We need the cylinder of a 2.5 ml syringe for a metering pump. It hangs from a steel cap, and a PTFE piston works in it from below. Heights are from the cap's lower rim, upwards positive.

- A piston stroke of 30 mm sweeps 2.5 ml, correct within 1%.
- The cap's socket is 15 mm across. The part is bonded in and ends against a PTFE flange at +4 mm.
- A PTFE plug with a 10.38 mm bead enters the top 4 mm.
- The piston's lips are 10.38 mm when free. Its face is at -0.3 mm at the top of the stroke, and its lowest lip reaches -37.2 mm at the lower stop.
- The thumbscrew that holds the plunger passes under the front of this part and rises to -38.05 mm.
- Pressure is 7 bar; the drive is to be limited to that.
- Users may twist it with 250 N mm, and read the volume to 0.1 ml.
- It meets water, ethanol and dilute bleach at 5 to 55 °C.
- Quantity: 1,500 a year.

2,500 mm³ over 30 mm of stroke needs 83.3 mm², which is a 10.3 mm bore. An error of 0.05 mm in the bore would use up the whole 1%, so it is ground and polished. Borosilicate 3.3 takes that finish, resists the liquids and lets the user see the piston. The blank is cut from tube.

With 15 mm outside, 7 bar gives about 2 MPa of hoop stress at the bore, against the 7 MPa usually allowed for this glass.

The length is 41.6 mm. The lower end then lies at -37.6 mm, so the last lip stays 0.1 mm above the 0.3 mm chamfer, and the thumbscrew stays 0.45 mm clear. The chamfers lead the piston and the plug in. The outer edge of the lower end has a 0.3 mm chamfer as well, because fingers reach for the thumbscrew there: a sharp edge could cut them, and it would chip.

The top 4.5 mm is ground to 14.8 mm for a 0.1 mm glue line, because a press fit in steel could crack the glass. A twist of 250 N mm loads the glue with only 0.2 MPa.

Twenty-five marks, etched 0.06 mm deep and 1.2 mm apart, show 0.1 ml each. Every fifth is longer.

The model, in FreeCAD:

```python
"""Barrel. z = 0 is its lower end, 37.6 below the cap's lower rim."""

import FreeCAD as App
import Part
from FreeCAD import Vector

BREAK = 0.3  # chamfer at both ends of the bore, and round the outside of the lower end
STROKE = 30
VALVE_Z = 106
VALVE_FLAT = 16
BORE, BARREL_D, BARREL_Z = 10.3, 15, 44.9  # 2.5 ml in 30 of stroke
BARREL_END, BARREL_END_L = 14.8, 4.5  # ground, to leave a glue line in the cap
CAP_H = 7
CAP_WEB = 1.5
CAP_GAP = 0.5
CAP_TOP = VALVE_Z - VALVE_FLAT - CAP_GAP
CAP_Z = CAP_TOP - CAP_H
INSERT_FLANGE = 1.5
BARREL_L = CAP_TOP - CAP_WEB - INSERT_FLANGE - BARREL_Z
PISTON_H = 7.4
DEAD_GAP = 0.3
PISTON_Z = CAP_Z - DEAD_GAP - PISTON_H
TICKS, TICK_W, TICK_DEPTH, TICK_ANGLE = 25, 0.2, 0.06, 245


def turned(*profile, arc=360):
    """Revolves (diameter, z) points about z."""
    points = [Vector(d / 2, 0, z) for d, z in profile]
    face = Part.Face(Part.makePolygon(points + points[:1]))
    return face.revolve(Vector(0, 0, 0), Vector(0, 0, 1), arc)


def barrel_bore():
    return [(BORE + 2 * BREAK, 0), (BORE, BREAK), (BORE, BARREL_L - BREAK), (BORE + 2 * BREAK, BARREL_L)]


zero, end = PISTON_Z + PISTON_H - BARREL_Z, BARREL_L - BARREL_END_L
barrel = turned(*barrel_bore()[::-1], (BARREL_D - 2 * BREAK, 0), (BARREL_D, BREAK), (BARREL_D, end), (BARREL_END, end), (BARREL_END, BARREL_L))

inner, outer = BARREL_D - 2 * TICK_DEPTH, BARREL_D + 2 * TICK_DEPTH
marks = []
for k in range(1, TICKS + 1):
    z = zero - k * STROKE / TICKS
    low, high = z - TICK_W / 2, z + TICK_W / 2
    marks.append(turned((inner, low), (outer, low), (outer, high), (inner, high), arc=14 if k % 5 else 28))
# the line that the ticks stand on
corner = Vector((BARREL_D - TICK_DEPTH) / 2, -TICK_W / 2, zero - STROKE)
marks.append(Part.makeBox(TICK_DEPTH, TICK_W, STROKE, corner))

for mark in marks:
    mark.rotate(Vector(0, 0, 0), Vector(0, 0, 1), TICK_ANGLE)
barrel = barrel.cut(marks).removeSplitter()

result = barrel
Part.show(result)
```
